A torch cable, 16 mm thick, enters a robot's wrist from behind while the wrist swings up to 135° up or down, and it must never bend tighter than 48 mm at its centreline. It enters through a slot 24 mm wide in a housing with a half-round rear of 41 mm radius about the swing axis; the slot's floor lies 24 mm ahead of that axis. On the centreline a tube of 18 mm outside diameter, turning with the tool, takes the cable onward from 6.5 mm ahead of the axis. Around it, from 13 mm ahead, runs a mitre gear 40 mm across; its mate, of the same size, runs on the swing axis from 13 mm to one side of the middle, in a 42 mm bore that crosses the slot. Both run in grease that must not get out, and it fills the bore on both sides of the slot. Design what fills the slot, guides the cable and holds back the grease; 60 a year.

One part has to be a bend guide, a cover and a seal housing. A flared throat joined to a grooved bore would take many set-ups to mill, so it is sintered from PA12 and painted to close the surface against grease.

The body is 23.6 mm thick, 0.2 mm clear of each side of the slot, and follows the housing's round rear. Its throat is 17 mm wide and opens upward and downward on 40 mm radii. With the cable's own 8 mm, that bends its centreline at 48 mm over the first 60° or so; beyond that the cable bows freely, which is to be tested.

A 6 mm wall separates throat and gears. The tube passes it in an 18.4 mm bore with a groove 20.4 mm in diameter; a 1.5 mm O-ring there is squeezed to 1.2 mm. Ahead of the wall, a 44 mm recess clears the gears. Two M3 screws at the bottom of deep bores, 33 mm above and below the middle, pull the guide against the slot's floor.

Beside the throat, 3.3 mm walls cover the bore that crosses the slot. The guide is bedded in flange sealant on both sides and at the floor: the screws alone would let grease creep out through the 0.2 mm gaps.

The part in build123d (millimetres):

```python
"""Cable guide. The origin is on the swing axis, in the middle of the slot; x points ahead, y up, and z along the swing axis."""

from typing import NamedTuple
from build123d import *

WAYS = {"+X": Vector(1, 0, 0), "-X": Vector(-1, 0, 0), "+Y": Vector(0, 1, 0), "-Y": Vector(0, -1, 0), "+Z": Vector(0, 0, 1), "-Z": Vector(0, 0, -1)}
PITCH = {3: 0.5, 4: 0.7, 5: 0.8, 6: 1, 8: 1.25, 10: 1.5, 12: 1.75, 16: 2}  # ISO metric coarse
TAP_DRILL = {3: 2.5, 4: 3.3, 5: 4.2, 6: 5, 8: 6.8, 10: 8.5, 12: 10.2, 16: 14}
CLEARANCE = {3: 3.4, 4: 4.5, 5: 5.5, 6: 6.6, 8: 9, 10: 11, 12: 13.5, 16: 17.5}  # ISO 273, medium


class Holes(NamedTuple):
    """Equal round cuts from one side of a piece. Their mouths lie at level; spots are the two other coordinates."""
    side: str
    level: float
    spots: list
    d: float
    depth: float
    kind: str = "through"  # through, reamed, reamed blind, tapped, tapped through, or a flat-bottomed seat
    sink: tuple = (0, 0)  # counterbore or spot face: diameter, depth
    lead: float = 0  # lead-in chamfer

    def mouths(self, down=0.0):
        k = "XYZ".index(self.side[1])
        return [Vector(*s[:k], self.level, *s[k:]) - WAYS[self.side] * down for s in self.spots]

    def places(self, down=0.0):
        return [Plane(p, z_dir=WAYS[self.side]).location for p in self.mouths(down)]

    @property
    def drilled(self):
        """A blind thread is drilled three pitches deeper."""
        return self.depth + (3 * PITCH[self.d] if self.kind == "tapped" else 0)


WRIST_R = 41
WRIST_FRONT = 72
CABLE_SLOT = 24
CABLE_SLOT_END = 24
GUIDE_GAP, GUIDE_THROAT, GUIDE_FLARE, GUIDE_MOUTH, GUIDE_WALL, GEAR_ROOM = 0.2, 17, 40, 6, 6, 44
GUIDE_HOLES = Holes("-X", -WRIST_R, [(-33, -5), (33, 5)], CLEARANCE[3], WRIST_R + CABLE_SLOT_END, sink=(6.5, 55))
J6_GUARD, GUIDE_CORD = (18, 16.6), 1.5  # tube and bore: it turns with the tool


def prism(outline, z0, z1, taper=0.0, corner=0.0, plane=Plane.XY, mode=Mode.ADD):
    """An outline, given as corners or as a sketch, extruded from z0 to z1; taper narrows it on the way."""
    if isinstance(outline, list):
        with BuildSketch() as drawn:
            Polygon(*outline, align=None)
            if corner:
                fillet(drawn.vertices(), corner)
        outline = drawn.sketch
    for face in outline.faces():
        face = plane.offset(z0) * (face if (face.normal_at().Z > 0) == (z1 > z0) else -face)
        extrude(face, abs(z1 - z0), taper=taper, mode=mode)


def turned(profile, plane=Plane.XY, mode=Mode.ADD):
    """A profile of (diameter, z) revolved about the plane's z."""
    outline = Wire.make_polygon([(d / 2, 0, z) for d, z in profile])
    revolve(plane * Face(outline), Axis(plane.origin, plane.z_dir), mode=mode)


def drill(*groups):
    cutters = []
    for h in groups:
        (wide, sunk), profile = h.sink, [(0, 0)]
        profile += [(wide, 0), (wide, -sunk), (h.d, -sunk)] if wide else [(h.d + 2 * h.lead, 0), (h.d, -h.lead)] if h.lead else [(h.d, 0)]
        profile += [(h.d, -h.depth)] + ([(TAP_DRILL[h.d], -h.depth), (TAP_DRILL[h.d], -h.drilled)] if h.kind == "tapped" else []) + [(0, -h.drilled)]
        cutter = Solid.revolve(Face(Wire.make_polygon([(d / 2, 0, z) for d, z in profile])), 360, Axis.Z)
        cutters += [place * cutter for place in h.places()]
    add(cutters, mode=Mode.SUBTRACT)


ALONG_X = Plane.YZ  # local x, y, z are y, z, x


def wrist_outline():
    with BuildSketch() as outline:
        Circle(WRIST_R)
        with Locations((WRIST_FRONT / 2, 0)):
            Rectangle(WRIST_FRONT, 2 * WRIST_R)
    return outline.sketch


half, throat, room = CABLE_SLOT / 2 - GUIDE_GAP, GUIDE_THROAT / 2, GUIDE_MOUTH + GUIDE_WALL
bore, groove, middle = J6_GUARD[0] + 0.4, J6_GUARD[0] + 1.6 * GUIDE_CORD, GUIDE_MOUTH + GUIDE_WALL / 2
with BuildSketch() as flare:
    with Locations((GUIDE_MOUTH, 0)):
        Rectangle(2 * WRIST_R, 2 * WRIST_R, align=(Align.MAX, Align.CENTER))
    with Locations(*[(GUIDE_MOUTH, s * (throat + GUIDE_FLARE)) for s in (-1, 1)]):
        Circle(GUIDE_FLARE, mode=Mode.SUBTRACT)
with BuildPart() as part:
    prism(wrist_outline(), -half, half)
    split(bisect_by=ALONG_X.offset(CABLE_SLOT_END), keep=Keep.BOTTOM)
    prism(flare.sketch, -throat, throat, mode=Mode.SUBTRACT)
    turned([(0, GUIDE_MOUTH), (bore, GUIDE_MOUTH), (bore, middle - 1), (groove, middle - 1), (groove, middle + 1), (bore, middle + 1), (bore, room), (GEAR_ROOM, room), (GEAR_ROOM, CABLE_SLOT_END),
            (0, CABLE_SLOT_END)], ALONG_X, Mode.SUBTRACT)
    drill(GUIDE_HOLES)

result = part.part
```
